- Job: outer shell of a kerosene lantern's base. It holds the fuel, encloses an air chamber above it and carries the rest of the lantern.
- Heights are from the standing plane.
- Below: a floor whose upright rim, 113.2 mm inside, is folded over the shell's lower edge at about 3 mm.
- Inside: a deck 98.1 mm across is pushed up from below and must stop with its rim at about 31.5 mm. At least 200 ml must fit beneath that level.
- On top: a burner collar, 44.2 mm bore, lower edge at 54.5 mm.
- Sides: two opposite air tubes enter level at 44.5 mm. They are 14.8 mm high and 15.7 mm wide, and are fixed from inside.
- Back: a 19 mm filler tube whose axis passes 40.9 mm behind centre at 45 mm height, leaning back 40°.
- Load: 10 N upward at each tube. No pressure.
- Outdoors, rain. 200,000 a year.

The shell has to seal against four round neighbours and two tubes, so I make it in one piece with no side seam: 0.38 mm DC01 steel, drawn in three stages, trimmed at foot and neck, pierced and tinned.

Every wall opens toward the foot, so the shell comes off the punch and stays open below while the tubes are fixed from inside. The main wall is 99 mm across. Its bore gives 7.6 ml per mm of height, so about 29 mm under the deck holds 220 ml.

At 31.5 mm the wall steps in, and that shoulder is the deck's stop. Above it the dome rises to a short upright neck, 44.1 mm across, which leaves 0.05 mm a side for solder inside the collar.

The foot flares to 113.1 mm. That widens the stance, and its small outward lip gives the floor's rim something to fold over. The tube holes follow the tubes' outline and are punched from the side and from above. The filler hole is 19.1 mm.

CAD program (CadQuery, mm):

```python
"""Tank."""

from math import cos, tan
import cadquery as cq

T = 0.38
GAP = 0.05  # room for solder
TANK_R, FOOT_R, COLLAR_R, SHOULDER_Z = 49.5, 57, 22.5, 31.5
NECK_R, FOOT_LIP_R = COLLAR_R - T - GAP, FOOT_R - T - GAP
TANK = [(NECK_R, 57, 0), (NECK_R, 54, 1.2), (30, 51.3, 2), (31.5, 50, 2), (44.5, 42.5, 22), (48, SHOULDER_Z + 0.6, 0.8), (TANK_R, SHOULDER_Z, 1.2),
        (TANK_R, 14.5, 2), (54.9, 10.5, 9), (55.3, 3.1, 0.8), (FOOT_LIP_R, 2.5, 1), (FOOT_LIP_R, 1.15, 0)]
DOME_MOUTH = [(0.45, -7.85, 0), (0.45, -7.2, 0.55), (7.25, -6.9, 5.3), (7.25, -1.6, 0)]
DOME_HOLE = [(0.6, 25.1, 0.2), (0.6, 26.9, 0.4), (3.3, 27.1, 3), (4.9, 29.35, 2), (6.25, 30.45, 2.5), (7.25, 34, 12), (7.25, 37.05, 1), (8.3, 39.4, 1.5), (7.25, 41.4, 0), (7.25, 42.3, 0)]
FILLER_AT = (0, 40.9, 45)
FILLER_LEAN = 40
FILLER_R = 9.5
TUBE_FOOT = 44.5
SEAM_R = 9.9


def area(plane, rows):
    """The closed outline of straights and arcs through the rows, on the plane."""
    drawn = cq.Workplane(plane)
    corners = [cq.Vector(x, y, 0) for x, y, _ in rows]
    for i, (corner, row) in enumerate(zip(corners, rows)):
        bend = row[-1]
        a = (corner - corners[i - 1]).normalized()
        b = (corners(i + 1) if callable(corners) else corners[(i + 1) % len(corners)]) - corner
        b = b.normalized()
        half = a.getAngle(b) / 2
        start = corner - a * (bend * tan(half))
        drawn = drawn.lineTo(start.x, start.y) if i else drawn.moveTo(start.x, start.y)
        if bend:
            middle = corner + (b - a).normalized() * (bend / cos(half) - bend)
            end = corner + b * (bend * tan(half))
            drawn = drawn.threePointArc((middle.x, middle.y), (end.x, end.y))
    return drawn.close()


def mirrored(rows):
    """The rows and their mirror image, back to the start."""
    return rows + [(-row[0], *row[1:]) for row in rows[::-1] if row[0]]


def beside(rows, step):
    """The rows moved by step to their left."""
    ways = [(cq.Vector(*b[:2]) - cq.Vector(*a[:2])).normalized() for a, b in zip(rows, rows[1:])]
    moved = []
    for (x, y, bend), a, b in zip(rows, ways[:1] + ways, ways + ways[-1:]):
        mitre = (a + b) * (step / (1 + a.dot(b)))
        moved.append((x - mitre.y, y + mitre.x, bend and max(bend - step if a.cross(b).z > 0 else bend + step, 0)))
    return moved


def shell(rows, thickness=-T):
    """A round piece of sheet."""
    return area(cq.Plane.named("XZ"), rows + beside(rows, thickness)[::-1]).revolve(360, (0, 0), (0, 1))


dome_mouth = area(cq.Plane.named("YZ", origin=(0, 0, TUBE_FOOT)), mirrored(DOME_MOUTH)).extrude(TANK_R, both=True)
dome_holes = (
    area(cq.Plane(origin=(0, 0, TUBE_FOOT), xDir=(0, 1, 0), normal=(0, 0, 1)), mirrored(DOME_HOLE))
    .extrude(SEAM_R, both=True)
    .mirror("YZ", union=True)
)
filler_hole = (
    cq.Workplane("XY")
    .cylinder(16, FILLER_R + GAP)
    .rotate((0, 0, 0), (1, 0, 0), -FILLER_LEAN)
    .translate(FILLER_AT)
)

result = shell(TANK).cut(dome_mouth).cut(dome_holes).cut(filler_hole)
```
